- Leads cooled charge air at 2 bar from a cooler to the intake manifold of a 155 kW diesel. No filter follows.
- Datum: the end of the manifold's neck, which points straight up.
- The cooler's neck ends 665 mm forward, 196 mm to the left and 290 mm higher. It points level, back toward the engine.
- Both necks are 75 mm outside. A rubber hose of 75 mm bore joins each to the pipe. It bridges a gap of 20 mm and covers 35 mm of the pipe.
- A hoop of 2 mm wire is welded round each end, 3.5 mm from the edge, to hold the hose.
- The fan shroud starts 580 mm forward and is 204 mm high. The pipe passes over it.
- The engine rocks on rubber; the cooler does not move with it. Moisture can condense inside.
- Quantity: 1,000 a year.

Moisture condenses in cooled air, and flakes of rust would go straight into the cylinders. So the pipe is 304 stainless steel and needs no coating inside.

It is one tube of 75 × 2 mm, the same outside as the necks, so both hoses are straight and have the same bore at both ends. Pressure hardly loads the wall: 0.2 × 71 / (2 × 2) = 3.6 MPa. The 2 mm also lets the wire hoops be welded on. They are needed, since the air pushes each end off its hose with 0.2 × 0.785 × 75² = 880 N.

Two bends are enough. One of 26 degrees takes up the 196 mm between the necks, and one of 90 degrees turns down to the manifold. Both have a radius of 150 mm, twice the diameter, so one set of tools bends them over a mandrel.

Straight ends of about 210 and 120 mm leave the hoses a round seat. The level run stays some 48 mm above the shroud.

CAD program (OpenSCAD, mm):

```openscad
// Cold charge pipe.

$fn = 180;

SHAFT_Z = 500;
COUPLING_Y = 1340;
INLET_NECK = [-165, 510, 630];
COOLER_Y = 2570;
NECK_END = -55;
CHARGE_D = 75;
PIPE_WALL = 2;
CHARGE_X = 361;
CHARGE_Z = 1420;
BEND_R = 150;

NECK_Y = COOLER_Y + NECK_END;
MANIFOLD_NECK = [0, COUPLING_Y, SHAFT_Z] + INLET_NECK;

// The pipe's own origin is its first point
start = [-CHARGE_X, NECK_Y - 20, CHARGE_Z];
knee = [-CHARGE_X, 2250, CHARGE_Z] - start;
drop = [MANIFOLD_NECK.x, MANIFOLD_NECK.y, CHARGE_Z] - start;
end = MANIFOLD_NECK + [0, 0, 20] - start;

// The middle run turns sideways from -y, then the pipe dips to -z
turn = atan2(drop.x - knee.x, knee.y - drop.y);
way = [sin(turn), -cos(turn), 0];
knee_centre = knee + [BEND_R, BEND_R * tan(turn / 2), 0];
drop_centre = drop - BEND_R * way - [0, 0, BEND_R];
knee_steps = ceil($fn * turn / 360);
drop_steps = ceil($fn / 4);

// Stations along the centre line: point, sideways turn, dip
path = concat(
    [[[0, 0, 0], 0, 0]],
    [for (i = [0:knee_steps]) let (a = turn * i / knee_steps)
        [knee_centre - BEND_R * [cos(a), sin(a), 0], a, 0]],
    [for (i = [0:drop_steps]) let (a = 90 * i / drop_steps)
        [drop_centre + BEND_R * (sin(a) * way + [0, 0, cos(a)]), turn, a]],
    [[end, turn, 90]]
);

// A circle square to the centre line
function ring(station, d) =
    let (
        h = station[1],
        q = station[2],
        side = [cos(h), sin(h), 0],
        up = [sin(h) * sin(q), -cos(h) * sin(q), cos(q)]
    )
    [for (i = [0:$fn - 1]) let (a = 360 * i / $fn)
        station[0] + d / 2 * (cos(a) * side + sin(a) * up)];

// Sweeps a round section along the path: out along the skin, back along the bore
module piped(path, d, bore) {
    last = len(path) - 1;
    rings = concat(
        [for (i = [0:last]) ring(path[i], d)],
        [for (i = [0:last]) ring(path[last - i], bore)]
    );
    count = len(rings);
    polyhedron(
        points = [for (r = rings) for (p = r) p],
        faces = [
            for (k = [0:count - 1]) for (i = [0:$fn - 1])
                let (
                    j = (i + 1) % $fn,
                    a = k * $fn,
                    b = ((k + 1) % count) * $fn
                )
                each [[a + j, a + i, b + i], [a + j, b + i, b + j]]
        ],
        convexity = 6
    );
}

piped(path, CHARGE_D, CHARGE_D - 2 * PIPE_WALL);
```
